The forearm of a small robot arm, one a year, joins the elbow servo to the holder of the wrist servo. Measured from the elbow axis and the arm's middle plane, the servo's horn face lies 20.5 mm to one side, with a 5.95 mm boss, 1.2 mm high, and four M3 threads on a 14 mm circle; on the other side a 4 mm shoulder screw stands on a face at 17.8 mm and takes a flanged ball bearing of 4 × 8 × 3 mm, while the wrist holder's foot lies square to the arm at 25 mm, with M3 threads 6 mm to either side of the middle. The elbow servo and its mount need 21 mm of free radius, the servo stalls at 2.5 N m, and the arm gets knocked.

A fork supports the joint on both sides and spares the servo's shaft. Bent from one strip of 2 mm aluminium it needs no joints: two cheeks 41 mm apart inside, and a web from 23 to 25 mm that clears the servo's sweep and meets the wrist holder.

The cheeks are 23 mm wide with round ends. At stall the horn's cheek bends in its own plane; at the section through the screw holes that is 2,500 / 146 mm³ = 17 MPa. The web bears more: it passes the torque from that cheek to the wrist's screws by twisting, at up to 3 × 2,500 / (23 × 2²) = 82 MPa. The sheet is 5052-H32, which yields at about 110 MPa in shear, so the web holds at stall with a margin of 1.3. A knock that forces the joint past about 3.4 N m can leave it twisted; after a hard one, take the forearm off, lay it on its edges on a flat plate, and replace it if it rocks: the twist turns one cheek against the other but leaves both square to the web.

One cheek has a 6 mm hole that centres on the boss, and four 3.4 mm holes. The other has a 7.99 mm seat, reamed after bending, into which the bearing is pressed from outside. The gap beside the servo mount lets the fork slip sideways over the boss. Two 3.4 mm holes in the web take the wrist's screws.

CAD program (CadQuery, mm):

```python
"""Forearm. x runs from the elbow to the wrist; the horn is at +y, the bearing at -y."""

import cadquery as cq

M3_CLEAR = 3.4
SHEET = 2
BEND_R = 2
EDGE = 0.3  # lead-in of the bearing's seat
BEARINGS = {"F686": (6, 13, 5, 15, 1.1, 8.2), "F6800": (10, 19, 5, 21, 1.1, 12.9), "F688": (8, 16, 5, 18, 1.1, 10.6), "MF84": (4, 8, 3, 9.2, 0.6, 5.2)}
SEAT_GRIP = 0.01
FORK_SEAT_D = BEARINGS["MF84"][1] - SEAT_GRIP
BIG = dict(long=40.4, wide=20, ears=54.5, pitch=49.5, rows=(-5, 5), hole=4.2, up=10, axis=10.1, collar=13, collar_h=1.6, spline=5.9,
           top=17, horn=20, horn_t=3, boss=6, circle=14, screw=3, screws=4, post=8, pilot=2.3, cradle=20, lead=-1, grommet=3)  # low-profile standard servo
FORK_BACK = -24
BIG_FORK = (BIG["top"] - FORK_BACK) / 2
FORK_R = 11.5
FOREARM_WEB = 23
FOOT_SCREW = 6
BOTH = (-1, 1)

x, y = FOREARM_WEB + SHEET / 2, BIG_FORK + SHEET / 2

inside = (
    cq.Workplane("XY")
    .box(FOREARM_WEB, 2 * BIG_FORK, 2 * FORK_R, centered=(False, True, True))
    .edges("|Z and >X")
    .fillet(BEND_R)
)
arm = (
    cq.Workplane("XY")
    .box(FOREARM_WEB + SHEET, 2 * (BIG_FORK + SHEET), 2 * FORK_R, centered=(False, True, True))
    .edges("|Z and >X")
    .fillet(BEND_R + SHEET)
    .cut(inside)
)
for k in BOTH:
    arm = arm.union(cq.Workplane("XZ", origin=(0, k * y, 0)).circle(FORK_R).extrude(SHEET / 2, both=True))

boss = cq.Workplane("XZ").circle(BIG["boss"] / 2).extrude(-2 * BIG_FORK)
screws = (
    cq.Workplane("XZ")
    .polarArray(BIG["circle"] / 2, 45, 360, BIG["screws"])
    .circle(M3_CLEAR / 2)
    .extrude(-2 * BIG_FORK)
)
seat = cq.Workplane("XZ").circle(FORK_SEAT_D / 2).extrude(2 * BIG_FORK)
arm = arm.cut(boss).cut(screws).cut(seat)
arm = arm.faces("<Y").edges(cq.selectors.RadiusNthSelector(0)).chamfer(EDGE)

feet = (
    cq.Workplane("YZ")
    .pushPoints([(k * FOOT_SCREW, 0) for k in BOTH])
    .circle(M3_CLEAR / 2)
    .extrude(2 * x)
)
result = arm.cut(feet)
```
